This is the outer casing of a bench sampler. It carries panel fittings and sheds spilled solvent and dilute acid away from mains parts inside. Origin: rack axis at bench level; x right, y back, z up, mm.

- Below: a floor 316.2 wide, y−217 to y248.5, underside z10, with an 18 high rim at the sides and back, and 14 slots of 3×30. M4 screws at (±60,−207) from below and x±130, z21 from behind.
- Top face, z70: 40 collar (0,0); M5 (±118.5,−152), (±118.5,190), (0,225), (20,225); 11.2 bush (10,225); free 2 mm pins (−7.7,217.3), (27.7,232.7); M4 (±12,165); M12 (0,−179); M10 (−22,239), (−22,222), (−58,218).
- Front, centres z41, read from above: display 56×20 x−79; rockers 13×19.2 x52, 78.5, 105, 131.5.
- Back, centres z45: inlet 27.5×32 x75; D-sub 19.6×11.4 x−70, screws 25 apart; M16 x−104, −140.
- Inside, welded on as separate parts: M3 studs for display, board and supply; under the top face at (86,135) an M4 stud, which earths the hood to the inlet.

A frame underneath carries the working loads. The electronics need air. 120 a year.

Spills decide the form: top, front, sides and back are one skin, so liquid runs off outside. I use 1.5 mm stainless 304, which stands solvent and short contact with most dilute acids. It is laser-cut, folded and welded at the corners; at 120 a year a press tool does not pay.

The skin alone falls short of this at its openings. What runs over the front edge crosses the four rockers, and the one at x 131.5 switches the mains; what runs over the back edge crosses the inlet. None of them has a seal of its own. So each rocker gets a splash cap for the 21 × 15 size, sealed round its rim, and the inlet's rim a bead of silicone all round. That bead closes the cut-out, but not the inlet's open mouth, where the live pins are, nor its fuse drawer. So a stainless angle of 10 × 10 × 1.5 mm is also bonded onto the top face along its back edge, from x 40 to x 110, with silicone under its whole length. It reaches 19.5 mm past the inlet's 31 mm rim on each side, so that liquid runs down beside the inlet. On the left some of it enters the slots in the back, which end at x 33.5, 26 mm short of that rim. Water poured on the top of the first hood, with the mains unplugged, must leave the inlet dry. Caps and bead leave the cut-outs as they are, and go on with the rockers and the inlet. The program draws the angle in one with the hood.

The side and back walls reach down to z 10, outside the floor's rim. With 0.4 mm of play each side, the width is 316.2 + 0.8 + 3 = 320 mm. The front leans back by 25 degrees, so that the display can be read from above. Under the front the sheet returns as a lip to y −199, with two 5.4 mm holes for press-in M4 nuts.

The collar's hole is 41 mm, which leaves 0.5 mm all round for sealant. The free pins get 3 mm holes. Seven slots of 3 × 30 mm in the back let air through. It comes in by the floor's slots, which also drain what a spill sends through those in the back. Each corner has 1 mm of relief beside the bends, so that the folds do not tear, and the weld closes it.

CAD program (build123d, mm):

```python
"""Hood. Deck, front, sides and rear wall in one, so that a spill runs off outside. Its corners are drawn open, as folded; they are welded shut and polished"""

import math
from build123d import *

UP = (Align.CENTER, Align.CENTER, Align.MIN)
CLEAR = {2: 2.4, 3: 3.4, 4: 4.5, 5: 5.5}  # clearance holes by thread
SHEET = 1.5  # hood, and the tray that is its floor; bent at a radius of one thickness
CASE_W = 320
DECK_Z = 70
DECK_FRONT = -194
SLOPE = 25  # the front leans back
CASE_REAR = 250
FOOT_H = 10
FLOOR_Z = FOOT_H + SHEET
SEAM = 0.4  # between hood and tray, and in the hood's corners before they are welded
RELIEF = 1  # beside the bends that meet in a corner
TRAY_HOLE = 5  # lets the tray float on its M4 screws
TRAY_FRONT = -217
LIP_END = -199  # the hood's return under the front
LIP_NUTS = [(x, -207) for x in (-60, 60)]
REAR_NUTS, REAR_NUT_Z = (-130, 130), 21
CLINCH_HOLE = 5.4  # for M4 clinch nuts
PILLARS = [(x, y) for y in (-152, 190) for x in (-118.5, 118.5)]
VENT_L, VENT_W, VENT_PITCH, VENT_COUNT = 30, 3, 8, 7
REAR_VENTS_X = 8
PANEL_Z = 41  # centre line of display and rockers
ROCKER_X, ROCKER_PITCH = 52, 26.5
ROCKERS = [ROCKER_X + k * ROCKER_PITCH for k in range(4)]
ROCKER_CUT = (13, 19.2)  # standard cut-out of a 21 x 15 rocker, which gets a splash cap sealed round its rim
DISPLAY_X = -79
DISPLAY_CUT = (56, 20)
REAR_Z = 45  # centre line of the sockets
INLET_X, INLET_CUT = 75, (27.5, 32)  # IEC 60320 C14 with fuse, its rim sealed with silicone
DAM, DAM_L, DAM_Y = 10, 70, 245  # legs, length and back of the angle that turns a spill aside from the inlet; bonded on after polishing
DSUB_X, DSUB_CUT, DSUB_PITCH = -70, (19.6, 11.4), 25  # nine-pin D-sub
STOP_X, AUX_X = -104, -140  # M12 sockets, A-coded for the stop and B-coded for the pump
M10_HOLE, M12_HOLE, M16_HOLE = 10.2, 12.2, 16.2  # for the sockets and the deck sensor
DECK_SOCKETS = {"upper": (-22, 239), "lower": (-22, 222), "valve": (-58, 218)}  # sealed M8 sockets of 3, 4 and 5 pins
VIAL_R = 165
POST_BORE = 3.2
INDEX_R = 179
PAD_HOLES = (-12, 12)
COLLAR_HOLE = 41
CELL = 20
COLUMN_X = 10
COLUMN_Y = 225
CORES = [(COLUMN_X + u, COLUMN_Y) for u in (-CELL / 2, CELL / 2)]
COLUMN_PINS = [(COLUMN_X + side * 17.7, COLUMN_Y + side * 7.7) for side in (-1, 1)]  # free pins of the column that stands on the deck
DECK_PIN_HOLE = 3
CABLE_HOLE = 11.2


def polar(r, angle):
    return r * math.cos(math.radians(angle)), r * math.sin(math.radians(angle))


def front_y(z):
    """The outer face of the sloping front at that height."""
    return DECK_FRONT - (DECK_Z - z) * math.tan(math.radians(SLOPE))


PANEL = Plane((0, front_y(PANEL_Z), PANEL_Z), x_dir=(1, 0, 0), z_dir=(0, *polar(1, 180 - SLOPE)))
PAD_SCREWS = [(x, VIAL_R) for x in PAD_HOLES]


def bent_section(outside, t):
    """The section of a sheet whose bends all turn left along its outside line, at an inner radius of t."""
    points = [Vector(p) for p in outside]
    normals = [Vector(0, 0, 1).cross(b - a).normalized() for a, b in zip(points, points[1:])]
    pairs = zip([normals[0], *normals], [*normals, normals[-1]])
    inside = [p + (m + n) * (t / (1 + m.dot(n))) for p, (m, n) in zip(points, pairs)]
    corners = [[(p.X, p.Y, radius)[:3 if 0 < k < len(side) - 1 else 2] for k, p in enumerate(side)] for side, radius in ((points, 2 * t), (inside, t))]
    return rounded(corners[0] + corners[1][::-1])


def rounded(corners):
    """A polygon of (u, v) or (u, v, corner radius)."""
    with BuildSketch(mode=Mode.PRIVATE) as outline:
        Polygon(*[c[:2] for c in corners], align=None)
        for u, v, r in (c for c in corners if len(c) == 3):
            fillet(outline.vertices().sort_by_distance((u, v, 0))[0], r)
    return outline.sketch


half, corner, lean = CASE_W / 2, 2 * SHEET + RELIEF, math.cos(math.radians(SLOPE))
wall_z, brow = DECK_Z - corner, 2 * SHEET * math.tan(math.radians(90 - SLOPE) / 2) + RELIEF
lip_bend_top = FLOOR_Z + 2 * SHEET * (1 + math.sin(math.radians(SLOPE)))
low, high = (lip_bend_top - PANEL_Z) / lean + RELIEF, (DECK_Z - PANEL_Z) / lean - brow
inset = (SHEET + SEAM) / lean  # the sides stand just behind the front
nose_z = DECK_Z - (DECK_FRONT + inset - TRAY_FRONT) / math.tan(math.radians(SLOPE))
along = bent_section([(CASE_REAR, wall_z), (CASE_REAR, DECK_Z), (DECK_FRONT, DECK_Z), (front_y(FLOOR_Z), FLOOR_Z), (LIP_END, FLOOR_Z)], SHEET)
across = bent_section([(half, wall_z), (half, DECK_Z), (-half, DECK_Z), (-half, wall_z)], SHEET)
side = rounded([(TRAY_FRONT, FOOT_H, 1.2), (CASE_REAR, FOOT_H, 1.2), (CASE_REAR, wall_z), (front_y(wall_z) + inset, wall_z), (TRAY_FRONT, nose_z)])
with BuildPart() as hood:
    with BuildSketch(Plane.YZ):
        add(along)
    extrude(amount=half - corner, both=True)
    with BuildSketch(Plane.XZ.offset(corner - CASE_REAR)):
        add(across)
    extrude(amount=CASE_REAR - corner - DECK_FRONT - brow)
    with BuildSketch(Plane.YZ.offset(half - SHEET), Plane.YZ.offset(-half)):
        add(side)
    extrude(amount=SHEET)
    with Locations((0, CASE_REAR - SHEET / 2, FOOT_H)):
        Box(CASE_W - 2 * (SHEET + SEAM), SHEET, wall_z - FOOT_H, align=UP)
    with BuildSketch(PANEL):
        with Locations((0, (low + high) / 2)):
            Rectangle(CASE_W, high - low)
    extrude(amount=-SHEET)
    with BuildSketch(PANEL):
        with Locations(*[(x, 0) for x in ROCKERS]):
            Rectangle(*ROCKER_CUT)
        with Locations((DISPLAY_X, 0)):
            Rectangle(*DISPLAY_CUT)
    extrude(amount=-SHEET, mode=Mode.SUBTRACT)
    with BuildSketch(Plane.XY.offset(DECK_Z)):
        Circle(COLLAR_HOLE / 2)
        with Locations(*PILLARS, *CORES):
            Circle(CLEAR[5] / 2)
        with Locations((COLUMN_X, COLUMN_Y)):
            Circle(CABLE_HOLE / 2)
        with Locations(*COLUMN_PINS):
            Circle(DECK_PIN_HOLE / 2)
        with Locations(*PAD_SCREWS):
            Circle(CLEAR[4] / 2)
        with Locations((0, -INDEX_R)):
            Circle(M12_HOLE / 2)
        with Locations(*DECK_SOCKETS.values()):
            Circle(M10_HOLE / 2)
    extrude(amount=-SHEET, mode=Mode.SUBTRACT)
    with BuildSketch(Plane.XZ.offset(-CASE_REAR)):
        with Locations((INLET_X, REAR_Z)):
            RectangleRounded(*INLET_CUT, 1)
        with Locations((DSUB_X, REAR_Z)):
            RectangleRounded(*DSUB_CUT, 1)
            with GridLocations(DSUB_PITCH, 0, 2, 1):
                Circle(POST_BORE / 2)
        with Locations((STOP_X, REAR_Z), (AUX_X, REAR_Z)):
            Circle(M16_HOLE / 2)
        with Locations(*[(x, REAR_NUT_Z) for x in REAR_NUTS]):
            Circle(TRAY_HOLE / 2)
        with Locations((REAR_VENTS_X, REAR_Z)):
            with GridLocations(VENT_PITCH, 0, VENT_COUNT, 1):
                SlotOverall(VENT_L, VENT_W, rotation=90)
    extrude(amount=SHEET, mode=Mode.SUBTRACT)
    with Locations(*[(x, y, FLOOR_Z) for x, y in LIP_NUTS]):
        Cylinder(CLINCH_HOLE / 2, SHEET, align=UP, mode=Mode.SUBTRACT)
    with Locations((INLET_X, DAM_Y, DECK_Z)):  # the angle's foot and its upright
        Box(DAM_L, DAM, SHEET, align=(Align.CENTER, Align.MAX, Align.MIN))
        Box(DAM_L, SHEET, DAM, align=(Align.CENTER, Align.MAX, Align.MIN))

result = hood.part
```
